Design the pipe that wets the glass ahead of a 1,314 mm wide brush. In work its axis lies 137 mm above the glass.

Each end sits in a blind socket of 13 mm bore, whose floor is 620 mm from the middle. A slot under each socket, 612.5 mm from the middle, takes an M4 screw from below to stop the pipe turning. The sockets' housings begin 578 mm out. Water enters from above at the middle, through a fitting soldered round the pipe, which also carries one nozzle underneath, its tip 109 mm above the glass. The supply is 4 l/min at 3 bar. Nozzles are 110° flat fans of 0.8 l/min with an M6 thread 3 mm long, and stand 15 mm out from their seat.

The hose can load the middle with 30 N down and 45 N backward. The ends must be sealed but able to be opened for flushing. 120 a year.

4 l/min feeds five nozzles, so four go on the pipe. Their tips are 116 mm above the glass, so each fan reaches 116 × tan 55°, or about 165 mm, to either side. At 313 and 570 mm from the middle they overlap each other and the centre fan, and pass the brush's end at 657.

I use 12.7 mm 304 tube with a 3 mm wall. The wall gives the M6 nozzles three turns of thread, and the 6.7 mm bore can be tapped M8 for removable end plugs. The hose's 54 N over 1,225 mm gives 16.6 N m at the middle: 16,600 × 6.35 / 1,178 = 89 MPa, plus a little from its own weight.

Each end is counterbored 14 mm deep, and the plug sits beyond that. The M4 cross thread, 7 mm from the end, therefore passes through a dry part and can't leak. A 4.2 mm hole through both walls feeds the pipe and the centre nozzle. Length is 1,239 mm, sawn.

The part in CadQuery (millimetres):

```python
"""Spray bar. Its axis is Y, with the origin at its middle and Z up.
BAR_Z is the axis's height above the glass while the bristles just touch it; in work the pipe lies 9 mm lower."""

import cadquery as cq

BAR_Z = 146
BAR_D = 12.7
BAR_WALL = 3
BAR_Y = 619.5
BAR_SCREW_Y = 612.5
BAR_MOUTH_D = 8.2
BAR_MOUTH_L = 14
BAR_PLUG_L = 12
BAR_INLET_D = 4.2
NOZZLE_Y = (313, 570)
TEE_FOOT = -13
NOZZLES = [(0, BAR_Z + TEE_FOOT), *[(s * y, BAR_Z - BAR_D / 2) for y in NOZZLE_Y for s in (-1, 1)]]

bar = (
    cq.Workplane("XZ")
    .circle(BAR_D / 2)
    .circle(BAR_D / 2 - BAR_WALL)
    .extrude(BAR_Y, both=True)
)
for end in ("<Y", ">Y"):
    bar = (
        bar.faces(end)
        .workplane(origin=(0, 0, 0))
        .cboreHole(8, BAR_MOUTH_D, BAR_MOUTH_L, BAR_MOUTH_L + BAR_PLUG_L)  # M8, for the end plugs
    )

bar = (
    bar.copyWorkplane(cq.Workplane("XY"))
    .pushPoints([(0, -BAR_SCREW_Y), (0, BAR_SCREW_Y)])
    .circle(4 / 2)
    .cutThruAll()  # M4, through both walls
)
bar = (
    bar.copyWorkplane(cq.Workplane("XY"))
    .pushPoints([(0, y) for y, _ in NOZZLES[1:]])
    .circle(6 / 2)
    .cutBlind(-BAR_D)  # M6, for the outer nozzles
)
bar = bar.copyWorkplane(cq.Workplane("XY")).circle(BAR_INLET_D / 2).cutThruAll()

result = bar
```
